A small servo focuses a camera by turning its lens in the lens's own thread. Your part is the gear on the lens.

The lens barrel is 14 mm across, knurled and 12 mm long. The servo's axis is parallel to it, 19.0 mm away, and carries a pinion with 32 teeth, module 0.5, 20° pressure angle, 4 mm wide. The pinion's front face lies 6 mm behind the barrel's front.

The lens turns 60° each way from the middle. The servo gives up to 0.05 N m. Backlash should stay under 1° at the lens. There must be nothing to oil, since oil mist would settle on the optics. The camera sits in dry air, 0 to 50 °C. We build 300 a year.

A 19 mm centre distance at module 0.5 makes 76 teeth in all, so the lens gets 44. Its 120° of travel then asks 165° of the servo.

Acetal runs dry. At full servo torque the tooth load is 0.05/0.008 = 6.3 N. On a 4 mm face that is about 8 MPa at the tooth's root, so the pinion's own width is enough.

The teeth are thinned by 0.05 mm. With a pinion cut the same way, that gives 0.1 mm of play at 11 mm radius, or about 0.5° at the lens.

The bore is 13.92 mm, a press fit on the 14 mm knurl, which bites into the plastic, so no grub screw pushes the lens off centre. Between bore and tooth roots 3.4 mm of material is left to carry the press. The blank is turned and bored, then hobbed: at this number a mould isn't needed.

The part in CadQuery (millimetres):

```python
"""Focus gear."""

import math
import cadquery as cq

FOCUS_MODULE = 0.5
FOCUS_TEETH = 44
LENS_D = 14


def sin(angle):
    return math.sin(math.radians(angle))


def cos(angle):
    return math.cos(math.radians(angle))


def teeth(module, count):
    """Involute spur gear, 20 degrees, with a tooth on +X."""
    pitch = module * count / 2
    base, root, tip = pitch * cos(20), pitch - 1.25 * module, pitch + module
    roll = lambda r: math.degrees(math.sqrt((r / base) ** 2 - 1) - math.acos(base / r)) if r > base else 0
    half = lambda r: 90 / count - math.degrees(0.05 * module / pitch) + roll(pitch) - roll(r)
    spot = lambda r, a: (r * cos(a), r * sin(a))
    outline = cq.Workplane("XY").moveTo(*spot(root, -half(root)))
    for k in range(count):
        a, step = 360 * k / count, 360 / count
        outline = (
            outline
            .threePointArc(spot(pitch, a - half(pitch)), spot(tip, a - half(tip)))
            .threePointArc(spot(tip, a), spot(tip, a + half(tip)))
            .threePointArc(spot(pitch, a + half(pitch)), spot(root, a + half(root)))
            .lineTo(*spot(root, a + step - half(root)))
        )
    return outline.close()


result = (
    teeth(FOCUS_MODULE, FOCUS_TEETH)
    .extrude(4)
    .faces(">Z")
    .workplane(origin=(0, 0, 0))
    .hole(LENS_D - 2 * 0.04)
)
```
